- A removable, gas-tight lid over the fans and heater at the back of a culture cabinet.
- It bears on the flat outer face of the rear wall. Datum: the middle of the access area, 280 mm above the bench.
- The area to cover is 380 x 380 mm: two openings with a 30 mm bar between them.
- The wall has 16 M4 inserts, 6 mm long, on a 428 mm square, 107 mm apart.
- The seal is a sponge loop 8 mm wide and 6 mm thick, on a 400 mm square with 20 mm corners. It must be squeezed by a third, whatever the screws' torque, and then pushes back with about 200 N.
- Chamber pressure in a fault: 1 kPa.
- Gas inlets begin 252 mm above the datum.
- A heat shield stands 22 mm inside the panel, in front of a 200 W heater. The gas is humid, at 40 °C.
- It comes off for service only. Make 150 a year.

The seal's squeeze must not depend on who tightens the screws. The panel therefore seats hard on the wall, and a groove 4 mm deep sets the height of the 6 mm sponge: one third is taken up every time. The groove is 10 mm wide, which leaves the 8 mm sponge 1 mm to spread on each side.

I rout it from 10 mm acrylic, so 6 mm remains under the groove. The outline is 448 mm square with 10 mm corners, which puts 10 mm of sheet outside the line of the screws.

In a fault the gas adds 0.4 x 0.4 x 1,000 = 160 N to the seal's 200 N. Shared by 16 screws, that is about 23 N each. The holes are 4.5 mm, so all sixteen screws find their inserts. They lie outside the seal and need no sealing of their own. An M4 x 16 screw passes the sheet and fills the 6 mm insert.

The part in build123d (millimetres):

```python
"""Service panel.

y is the height above the bench, so the brief's datum lies at y = 280.
The outer face is at z = 0; the grooved face, at z = 10, bears on the wall.
"""

from build123d import *

THICK = 10
CLEAR = {3: 3.4, 4: 4.5}
SEAL_W = 8
SEAL_GAP = 4
SERVICE_X = (-190, 190)
SERVICE_Z = (90, 470)
SERVICE_SEAL = 10
SERVICE_BOLTS = 24
SERVICE_LAP = 34
CUT = Mode.SUBTRACT


def grown(span, by):
    return span[0] - by, span[1] + by


def mid(span):
    return sum(span) / 2


def corners(u, v, r):
    return [(u[0], v[0], r), (u[1], v[0], r), (u[1], v[1], r), (u[0], v[1], r)]


def steps(span, count):
    return [span[0] + (span[1] - span[0]) * k / (count - 1) for k in range(count)]


SERVICE_LINE = corners(SERVICE_X, SERVICE_Z, 10)
SERVICE_SCREWS = [(x, z) for i, x in enumerate(steps(grown(SERVICE_X, SERVICE_BOLTS), 5)) for k, z in enumerate(steps(grown(SERVICE_Z, SERVICE_BOLTS), 5)) if {i, k} & {0, 4}]


def rect(u, v, r=0, mode=Mode.ADD):
    with Locations((mid(u), mid(v))):
        RectangleRounded(u[1] - u[0], v[1] - v[0], r, mode=mode) if r else Rectangle(u[1] - u[0], v[1] - v[0], mode=mode)


def slab(u, v, w, r=0, mode=Mode.ADD):
    with BuildSketch(Plane.XY.offset(w[0]), mode=Mode.PRIVATE) as s:
        rect(u, v, r)
    extrude(s.sketch, w[1] - w[0], mode=mode)


def holes(d, points=((0, 0),)):
    with Locations(*points):
        Hole(d / 2)


def rounded(line, w, by=0, mode=Mode.ADD):
    """A prism on a line of rounded corners, grown all round by so much."""
    with BuildSketch(Plane.XY.offset(w[0]), mode=Mode.PRIVATE) as s:
        Polygon(*[(x, y) for x, y, _ in line], align=None)
        for x, y, r in line:
            fillet(s.vertices().sort_by_distance((x, y, 0))[0], r)
        if by:
            offset(amount=by)
    extrude(s.sketch, w[1] - w[0], mode=mode)


def band(line, by, width, w, mode=Mode.ADD):
    """A closed band along a sealing line."""
    with BuildPart(mode=Mode.PRIVATE) as p:
        rounded(line, w, by + width / 2)
        rounded(line, w, by - width / 2, CUT)
    add(p.part, mode=mode)


with BuildPart() as p:
    slab(grown(SERVICE_X, SERVICE_LAP), grown(SERVICE_Z, SERVICE_LAP), (0, THICK), 10)
    band(SERVICE_LINE, SERVICE_SEAL, SEAL_W + 2, (THICK - SEAL_GAP, THICK), CUT)
    holes(CLEAR[4], SERVICE_SCREWS)

result = p.part
```
